We need the piece that the thumb rests on, at the top of each stick of a toy remote. It goes on last, from outside, after the case is closed. Measure from the stick's pivot, in mm.

- The stick ends in a neck 5 across at height 15.3, with a round 2.8 bore down to 11.5.
- The stick tilts 25° on two crossed axes, both at once in the corners. A fixed ring round it, 27.4 to 31.6 across, has its top at 9.6 and must not be touched.
- The thumb pushes with up to 10 N, sideways or down, and must not slip off.
- It may not work loose in play or in the post.
- Volume: 400,000 a year.

Since it goes on from outside once the case is shut, a press fit is the simplest fastening. The pad is one ABS moulding with a peg 2.7 mm across, 0.1 mm slack in the bore and 3.6 mm long. Three ribs on the peg crush by about 0.1 mm and alone grip, so that they absorb the scatter of both mouldings. A round peg 0.05 mm tight would leave them no room to do so: with ±0.05 mm on each part it would be up to 0.15 mm tight, which stretches the neck's bore by about 4%, past the 2 to 3% at which ABS yields, and may split it. At 2.7 mm the largest peg just enters the smallest bore, both 2.75 mm, and the ribs crush by 0.05 to 0.15 mm each. The peg stops 0.2 mm short of the bore's end, so the shoulder seats on the neck.

The disc is 12 mm across. Its underside climbs from the neck to 16.2 at the rim, which keeps the rounded rim about 0.4 mm above the ring with both axes at full tilt.

For grip, the top is dished to 0.7 mm below the rim at 17.9, and nine small pimples stand in the hollow. They stay below the rim, so the thumb feels the edge first when it slides. The edges are rounded to 0.7 mm.

The part in CadQuery (millimetres):

```python
"""Thumb pad. About the stick's pivot; its peg is 0.1 slack in the stick's neck, so that its three crush ribs alone grip."""

import math
import cadquery as cq

DRAFT = 1
CRUSH, CRUSH_R = 0.1, 0.3  # how far a crush rib is pressed in, and its radius
LEVER_TOP = 11.5
NECK_D = 5
NECK_TOP = 15.3
THUMB_D, THUMB_Z, THUMB_TOP = 12, 16.2, 17.9
THUMB_PEG_D = 2.8


def turned(*profile):
    """A solid of revolution about Z, from (radius, height) corners."""
    return cq.Workplane("XZ").polyline(profile).close().revolve(360, (0, 0, 0), (0, 1, 0))


def peg(d, tip, root, draft=DRAFT):
    """A round boss or core pin, d across at its tip and drafted wider toward its root."""
    return turned((0, tip), (d / 2, tip), (d / 2 + abs(root - tip) * math.tan(math.radians(draft)), root), (0, root))


def crush_rib(tip, root):
    """A round rib with a lead-in at its tip."""
    full = tip + math.copysign(0.6, root - tip)
    return turned((0, tip), (CRUSH_R / 3, tip), (CRUSH_R, full), (CRUSH_R, root), (0, root))


def ring(body, radius, count):
    """Copies of a body, evenly spaced on a circle about Z."""
    return cq.Workplane("XY").polarArray(radius, 0, 360, count).eachpoint(lambda loc: body.val().moved(loc))


tip, stem, rim = LEVER_TOP + 0.2, (THUMB_PEG_D - 0.1) / 2, THUMB_D / 2
pad = turned((0, tip), (stem - 0.3, tip), (stem, tip + 0.3), (stem, NECK_TOP), (NECK_D / 2, NECK_TOP), (rim - 0.03, THUMB_Z), (rim, THUMB_TOP),
             (rim - 1.2, THUMB_TOP), (rim - 1.8, THUMB_TOP - 0.4), (0, THUMB_TOP - 0.7))
pad = pad.edges("%CIRCLE").filter(lambda e: e.radius() > rim - 0.1).fillet(0.7)
pad = pad.union(ring(crush_rib(tip + 0.3, NECK_TOP), THUMB_PEG_D / 2 + CRUSH - CRUSH_R, 3))
pad = pad.union(ring(peg(0.7, THUMB_TOP - 0.2, THUMB_TOP - 0.9, 20), 2.8, 8))  # grip pimples
pad = pad.union(peg(0.9, THUMB_TOP - 0.3, THUMB_TOP - 0.9, 20))

result = pad
```
